- A levelling base holds its instrument by a flat lock plate that turns 7.6°. This part is the plate's pivot, and stops it from dropping when no instrument is fitted.
- Datum: the underside of the base casting's central boss; heights are downward from it.
- Boss: threaded M26 × 1 right through, 5.4 mm long.
- Lock plate: stainless steel, 2.28 mm thick, bore 30.2 mm. Locked, its lower face is at 2.55 mm; unlocked, it must come to rest 0.3 mm lower.
- A wave spring above presses the resting plate down with about 100 N.
- Three holes in the plate, for the instrument's feet, begin 24.6 mm from the centre and must stay open.
- An optical sight looks down the middle: keep 16 mm clear.
- Below, a nut may rise to 16.6 mm.
- Wet and dusty; turned by hand, some thousands of times.
- Yearly need: 3,000.

Pivot, stop and thread share one axis, so this is one turned piece. Brass C360 cuts freely, and with a coat of black paint it stands the wet.

From the top, an M26 × 1 thread with a relief groove screws into the boss until a 30 mm shoulder meets its underside. That shoulder is also the journal: 0.2 mm of play in the plate's bore and 2.85 mm long. The plate at rest therefore lies 0.3 mm below its locked height and never binds between hub and boss.

A 39 mm flange catches the plate. Inside its 0.3 mm chamfer it supports a ring 4.1 mm wide, and it ends 5 mm short of the feet's holes. The area is about 440 mm², so 100 N presses with only 0.2 MPa.

The flange reaches 12.6 mm below the datum, 4 mm clear of the nut. Two 3 mm holes in its lower face take a pin spanner, and the 20 mm bore leaves the sight free.

The model, in build123d:

```python
"""Lock hub. z points up, and the underside of the boss, the brief's datum, is at z = 38.6."""

import math
from dataclasses import dataclass
from build123d import *

PITCH = {2: 0.4, 2.5: 0.45, 3: 0.5, 4: 0.7, 5: 0.8, 6: 1.0}  # ISO metric coarse
UP = (0, 0, 1)


@dataclass(frozen=True)
class Round:
    """A turned shape along z, from start upward. A step is (diameter, z where it ends), a groove (diameter, from, to), a thread (diameter, pitch, from, to)."""
    start: float
    outside: tuple
    inside: tuple = ()
    grooves: tuple = ()
    male: tuple = ()
    female: tuple = ()
    edge: float = 0.3
    nose: float = 0.0  # radius in place of the chamfer at the start
    ramps: tuple = ()  # cones on a groove's lower flank: (inner diameter, its z, outer diameter, its z)

    @property
    def end(self):
        return self.outside[-1][1]


@dataclass(frozen=True)
class Drilled:
    """A hole from a point on a face. With tap, depth is the thread's; a blind one is drilled three pitches deeper."""
    at: tuple
    way: tuple
    d: float
    depth: float
    tap: bool = False
    through: bool = False
    pitch: float = 0.0
    ream: bool = False


def spanner_holes(radius, z, way, d, depth):
    return [Drilled((side * radius, 0, z), way, d, depth) for side in (-1, 1)]


LOCK_PLATE_Z = 36.05
LOCK_LIFT = 0.3
LOCK_HUB = Round(26, ((39, LOCK_PLATE_Z - LOCK_LIFT), (30, 38.6), (26, 43.5)), ((20, 43.5),), ((24.4, 38.6, 40.1),), ((26, 1, 40.1, 43.5),))
LOCK_HUB_HOLES = spanner_holes(14.5, LOCK_HUB.start, UP, 3, 3)


def turning(points):
    return 1 if sum(p[0] * q[1] - q[0] * p[1] for p, q in zip(points, [*points[1:], points[0]])) > 0 else -1


def outline(points, plane=Plane.XY):
    """A sketch through the corners (u, v) or (u, v, radius)."""
    points, runs = list(points)[::turning(points)], []
    for before, here, after in zip(points[-1:] + points[:-1], points, points[1:] + points[:1]):
        p, radius = Vector(*here[:2]), here[2] if len(here) > 2 else 0
        a, b = (Vector(*before[:2]) - p).normalized(), (Vector(*after[:2]) - p).normalized()
        half = math.radians(a.get_angle(b)) / 2
        reach = radius / math.tan(half)
        runs.append((p + a * reach, p + (a + b).normalized() * (radius / math.sin(half) - radius), p + b * reach) if radius else (p,))
    edges = []
    for run, following in zip(runs, runs[1:] + runs[:1]):
        edges += [Edge.make_three_point_arc(*run)] if len(run) > 1 else []
        edges += [Edge.make_line(run[-1], following[0])] if (run[-1] - following[0]).length > 1e-6 else []
    return plane * Face(Wire(edges))


def oblong(u0, u1, v0, v1, radius=0):
    return [(u0, v0, radius), (u1, v0, radius), (u1, v1, radius), (u0, v1, radius)]


def profile(points):
    """Half a section through the z axis, from (radius, z) corners."""
    return outline(points, Plane.XZ)


def stepped(start, steps, edge, way):
    """Corners along one side of a turned shape, with its outer corners chamfered; way is 1 outside and -1 in a bore."""
    corners, z = [], start
    for k, (d, end) in enumerate(steps):
        for at, neighbour, along in ((z, k - 1, 1), (end, k + 1, -1)):
            rise = (d - steps[neighbour][0]) / 2 * way if 0 <= neighbour < len(steps) else edge * 2
            pair = [(d / 2 - way * edge, at), (d / 2, at + along * edge)] if d and rise >= edge + 0.05 and (way > 0 or not 0 <= neighbour < len(steps) or steps[neighbour][0]) else [(d / 2, at)]
            corners += pair[::along]
        z = end
    return corners


def bore_steps(shape):
    steps = list(shape.inside) or [(0, shape.end)]
    return steps + [(0, shape.end)] * (steps[-1][1] < shape.end)


def section(shape):
    """Half the section of a turned shape."""
    outer = stepped(shape.start, shape.outside, shape.edge, 1)
    if shape.nose:
        outer[:2] = [(shape.outside[0][0] / 2, shape.start, shape.nose)]
    face = profile(outer + stepped(shape.start, bore_steps(shape), shape.edge, -1)[::-1])
    for d, z0, z1 in shape.grooves:
        face = face.cut(profile(oblong(d / 2, 60, z0, z1))).faces()[0]
    for inner, top, outer, foot in shape.ramps:
        face = face.cut(profile([(inner / 2, top), (outer / 2, foot), (outer / 2, top)])).faces()[0]
    return face


def drilling(hole):
    """What drill and tap take out."""
    pitch = (hole.pitch or PITCH[hole.d]) if hole.tap else 0
    core, deep = (hole.d - pitch) / 2, hole.depth + 3 * pitch
    tip = [(0, hole.depth)] if hole.through else [(core, hole.depth), (core, deep)] * hole.tap + [(0, deep + 0.6 * core)]
    return Solid.revolve(profile([(0, -1), (hole.d / 2, -1), (hole.d / 2, hole.depth), *tip]), 360, Axis.Z).moved(Plane(hole.at, z_dir=hole.way).location)


shape = LOCK_HUB
holes = LOCK_HUB_HOLES

with BuildPart() as piece:
    revolve(section(shape), Axis.Z)
    if holes:
        add([drilling(hole) for hole in holes], mode=Mode.SUBTRACT)

result = piece.part
```
